We need the rear cover for a mains gearmotor on a drinks machine; two per machine, 6,000 a year.

Datum: the motor's shaft and the rear rim of the housing you close; right is seen from the front. The rim is 185 mm wide up to 41 mm above the shaft, curves in to 88 mm at 90 mm, and continues as a tower that narrows to 62 mm at 155 mm. Cover down to 127 mm below the shaft; a steel sheet 1 mm lower, reaching 36 mm behind, closes the space from beneath.

Two screw bosses for 3.9 mm screws end 63 mm behind, 32 mm to each side at shaft height. The moving drive reaches 66 mm behind. It gives off about 33 W.

A setting knob, 30 mm across and 8 mm thick, turns on a crosswise axis 59 mm behind and 70 mm below. It sits 42.5 to 50.5 mm right and travels 4 mm either way. Its 10 mm hub and spring, on its left, and its 5 mm screw, which ends 67 mm right, need a way through the cover's walls. Thumb and finger must reach it, its position must be readable, and the cover must stop it at the inner end.

The cover must hide a mains drive yet let a hand reach one knob. I mould it in flame-retardant ABS with a 2.5 mm wall; the outline follows the housing's rim, and the whole shell draws off to the rear.

Most of it is 40 mm deep. Only a bulge over the drive goes back to 71 mm, which leaves about 2.5 mm over the moving parts. Two recessed seats take the screws into the bosses.

The knob stands out through a slot in a shallow dish, with about 12 mm beside it for thumb and finger. The slot's inner end stops its travel, and five ticks, 2 mm apart, show the setting.

Two rows of eleven slots, 4 mm wide, one low and one high, let air rise past the motor. Whether they carry off 33 W is to be tested.

CAD program (FreeCAD, mm):

```python
"""Drive cover. The shaft is at x = z = 0; y runs to the rear, with the housing's rim at y = 149."""

import FreeCAD as App
import Part
from FreeCAD import Vector
from math import radians, sin, tan

AXIS_Z = 520
WALL = 2.5  # of the mouldings
CLEAR = 4.5
SKIRT_Z = 393
SEAM_Y = 149
SHOULDER, TOWER = [(92.5, 41), (77, 72), (44, 90)], (31, 155)
COVER_Y, BULGE_Y, BULGE = 189, 220, (82, -124, 36)
COVER_VENTS = [(-113, -103), (8, 23)]
ADJUSTER_Y = 208
ADJUSTER_Z = -70
SPRING_LONG = 36
KNOB_D, KNOB_HUB, KNOB_LONG, KNOB_TRAVEL, FINGER = 30, 6.5, 14.5, 4, 11  # the thickness knob, its travel each way and the room beside it
COVER_SCREWS = [(s * 32, 0) for s in (-1, 1)]


def rounded(points, radii):
    """A closed outline with straight sides, each corner rounded to its own radius."""
    corners = []
    for i, (p, r) in enumerate(zip(points, radii)):
        a = (points[i - 1] - p).normalize()
        b = (points[(i + 1) % len(points)] - p).normalize()
        half = a.getAngle(b) / 2
        middle = p + (a + b).normalize() * (r / sin(half) - r)
        corners.append((p + a * (r / tan(half)), middle, p + b * (r / tan(half))))
    edges = []
    for i, corner in enumerate(corners):
        if radii[i]:
            edges.append(Part.Arc(*corner).toShape())
        edges.append(Part.LineSegment(corner[2], corners[(i + 1) % len(corners)][0]).toShape())
    return Part.Wire(edges)


def oblong(x0, x1, z0, z1, y, r):
    """A rectangle with rounded corners, seen from the front."""
    return rounded([Vector(x0, y, z0), Vector(x1, y, z0), Vector(x1, y, z1), Vector(x0, y, z1)], [r] * 4)


def inset(wire, by):
    return wire.makeOffset2D(-by, join=2).Wires[0] if by else wire


def prism(wire, depth, draft):
    """An outline drawn along y; it narrows on the way by the draft angle."""
    end = inset(wire, abs(depth) * tan(radians(draft))).translated(Vector(0, depth, 0))
    return Part.makeLoft([wire, end], True, True)


def peg(x, z, y0, y1, d, tip):
    """A cone from y0 down to y1."""
    return Part.makeCone(d / 2, tip / 2, y0 - y1, Vector(x, y0, z), Vector(0, -1, 0))


def shoulder_outline(y, bottom, t=0):
    (x0, z0), (x1, z1), (x2, z2) = SHOULDER
    right, left = Vector(x0, y, z0), Vector(-x0, y, z0)
    top_right, top_left = Vector(x2, y, z2), Vector(-x2, y, z2)
    low_right, low_left = Vector(x0, y, bottom - 2 * t), Vector(-x0, y, bottom - 2 * t)
    wire = Part.Wire([
        Part.LineSegment(low_right, right).toShape(),
        Part.Arc(right, Vector(x1, y, z1), top_right).toShape(),
        Part.Arc(top_right, Vector(0, y, z2 + 3), top_left).toShape(),
        Part.Arc(top_left, Vector(-x1, y, z1), left).toShape(),
        Part.LineSegment(left, low_left).toShape(),
        Part.LineSegment(low_left, low_right).toShape(),
    ])
    return inset(wire, t)


def tower_outline(y, t=0):
    x, z = SHOULDER[-1][0] + 2, SHOULDER[-1][1] - 10
    half, top = TOWER
    points = [(x, z), (half, top), (-half, top), (-x, z)]
    return inset(rounded([Vector(u, y, v) for u, v in points], [0, 7, 7, 0]), t)


def cover_body(t):
    """The drive cover's outer form, t under its skin and open in front and below."""
    bottom = SKIRT_Z - AXIS_Z
    half, low, high = BULGE
    points = [(84 - t, COVER_Y + 1), (85 - t, 180 - t), (100, 179 - t), (100, COVER_Y + 1)]
    outline = Part.makePolygon([Vector(x, y, bottom - 9) for x, y in points + points[:1]])
    notch = Part.Face(outline).extrude(Vector(0, 0, 56 + t))
    return (
        prism(shoulder_outline(SEAM_Y, bottom, t), COVER_Y - t - SEAM_Y, 1)
        .cut(notch)
        .cut(notch.mirror(Vector(0, 0, 0), Vector(1, 0, 0)))
        .fuse(prism(tower_outline(SEAM_Y, t), COVER_Y + 8 - t - SEAM_Y, 1))
        .fuse(prism(oblong(t - half, half - t, low + t, high - t, COVER_Y - 4, 20 - t), BULGE_Y - COVER_Y + 4 - t, 9))
        .removeSplitter()
    )


def knob_well(t, finger=0):
    """The well that the thickness knob stands out of, whose end stops it, or the shallow dish for finger and thumb."""
    x, half = SPRING_LONG + KNOB_HUB - KNOB_TRAVEL - 0.25 - t, KNOB_D / 2 + 1.5 + finger + t
    long, floor = KNOB_LONG - KNOB_HUB + 2 * KNOB_TRAVEL + (8 if finger else 1) + 2 * t, ADJUSTER_Y - (t if finger else 3.5)
    return prism(oblong(x, x + long, ADJUSTER_Z - half, ADJUSTER_Z + half, BULGE_Y, 1 + t), floor - BULGE_Y, 1)


slot_outline = rounded(
    [
        Vector(-70, ADJUSTER_Y - 4, ADJUSTER_Z - 5.9),
        Vector(-70, ADJUSTER_Y + 5.7, ADJUSTER_Z - 5.7),
        Vector(-70, ADJUSTER_Y + 5.7, ADJUSTER_Z + 5.7),
        Vector(-70, ADJUSTER_Y - 4, ADJUSTER_Z + 5.9),
    ],
    [0, 4, 4, 0],
)
slot = Part.Face(slot_outline).extrude(Vector(140, 0, 0))

cover = cover_body(0).cut(cover_body(WALL))
for x, z in COVER_SCREWS:
    cover = (
        cover.fuse(peg(x, z, BULGE_Y - 1, ADJUSTER_Y + 4, 14, 13))
        .cut(peg(x, z, BULGE_Y, ADJUSTER_Y + 4 + WALL, 9.4, 8.6))
        .cut(Part.makeCylinder(CLEAR / 2, BULGE_Y - ADJUSTER_Y, Vector(x, BULGE_Y, z), Vector(0, -1, 0)))
    )
cover = cover.fuse(knob_well(2, FINGER).cut(slot)).cut(knob_well(0)).cut(knob_well(0, FINGER))

# the knob's face is read against these ticks
tick_x, tick_z = SPRING_LONG + KNOB_LONG, ADJUSTER_Z + KNOB_D / 2 + FINGER + 6
ticks = [
    Part.makeBox(0.8, 0.4, 6, Vector(tick_x + i * KNOB_TRAVEL / 2 - 0.4, BULGE_Y - 0.4, tick_z - 3))
    for i in range(-2, 3)
]
cover = cover.cut(ticks)

# the motor's heat leaves here
for z0, z1 in COVER_VENTS:
    cover = cover.cut([Part.makeBox(4, 4, z1 - z0, Vector(i * 9 - 2, BULGE_Y - 4, z0)) for i in range(-5, 6)])

result = cover.removeSplitter()
Part.show(result)
```
